A fire robot reads its water pressure in the main pipe inside the hull. We need the fitting that joins the sensor to that pipe.

- Pipe: stainless steel 304, 88.9 mm outside, 3 mm wall. It can be drilled as required, and joins a welded assembly.
- Sensor: G1/4 thread 12 mm long, sealing on a flat face 19 mm across, turned by a 22 mm hexagon.
- Pressure: 8 bar at work, 12 bar on test. Fresh or foam-dosed water, left standing between jobs.
- The sensor gets changed; the fitting stays for the robot's life.
- Quantity: 100 a year.

Twelve bar on the 19 mm seal pushes with only 340 N, so strength settles little. What matters is a leak-tight weld and a flat seat that the weld leaves alone.

The boss is turned from 304 bar, as the pipe is 304, and passivated after welding. It is 24.8 mm across, which leaves 2.4 mm of flat land round the seal and 5.8 mm of wall round the thread.

It is 18 mm long and goes through a 25 mm hole. About 13 mm stands outside the pipe, so the sealing face is clear of the weld and a spanner can turn the hexagon. The inner end comes about flush with the pipe's bore at its sides, and stands 2 mm into the water at its middle. The G1/4 thread runs right through, so the sensor's 12 mm never bottoms.

The model, in FreeCAD:

```python
"""Sensor boss."""

import FreeCAD as App
import Part
from FreeCAD import Vector

SENSOR_THREAD = (13.16, 1.337)
SENSOR_BOSS = (25, 18)

d, length = SENSOR_BOSS
base = Vector(0, 0, -length)

boss = Part.makeCylinder((d - 0.2) / 2, length, base)
rims = [e for e in boss.Edges if isinstance(e.Curve, Part.Circle)]
boss = boss.makeChamfer(0.5, rims)
boss = boss.cut(Part.makeCylinder(SENSOR_THREAD[0] / 2, length, base))  # G1/4

result = boss
Part.show(result)
```
